Water gets into the two wells where our toy's tilting frame is hinged, and it must not reach the electronics inside the craft. Each well has a hole in its floor, because a motor's plug has to pass through at assembly. Close that hole afterwards.

The hole is 3 mm wide and 7.6 mm long, inside a collar. The collar's lower edge is the datum. The well's floor slopes, and meets the hole 3.1 mm above the datum at its lower, aft end. Water drains aft over that end, so nothing should stand up there. In the aft wall of the hole is a notch, 1.8 mm wide and 0.9 mm deep, with two 0.8 mm leads lying in it. They must stay put and be sealed too.

The well holds splashes, not standing water. Fitting is by hand from below, in a few seconds. We need 100,000 a year, two for each craft.

A soft block that is larger than the hole seals it, presses the leads into their notch and needs no glue. Closed-cell foam doesn't soak up water, and a plain block can be cut from sheet on a steel-rule die with hardly any waste.

Free, the block is 4.2 mm wide and 8.9 mm long. In the hole it is squeezed by 1.2 of 4.2 mm across, about 29%, and by 1.3 of 8.9 mm along, about 15%. The squeeze across holds it in place, and the squeeze along bears on the leads.

The block alone doesn't seal the leads, though. Foam can't reach behind them, and two round leads in a square-cornered notch leave 1.8 x 0.4 - π x 0.4² = 0.2 mm² open there, through which water can creep. So the notch is first filled with silicone grease, over the block's full 3 mm, and the leads are pressed into it, which leaves grease in the corners behind them. That is one dab from a syringe, a second or two of work. The hole's two long sides are kept dry, because the block holds by its grip on them.

It is 3 mm thick. Pushed in flush with the collar's lower edge, it ends 0.1 mm below the well's floor at the hole's aft end, so water can still run off aft.

CAD program (build123d, mm):

```python
"""Leg seal. Drawn free. It is pushed into the port beside the leads, and shuts them in their notch."""

from build123d import *

# Before it goes in, the leads are bedded in silicone grease in their notch, over the block's full thickness
LEG_SEAL = (4.2, 8.9, 3)

with BuildPart() as seal:
    Box(*LEG_SEAL, align=(Align.CENTER, Align.CENTER, Align.MIN))

result = seal.part
```
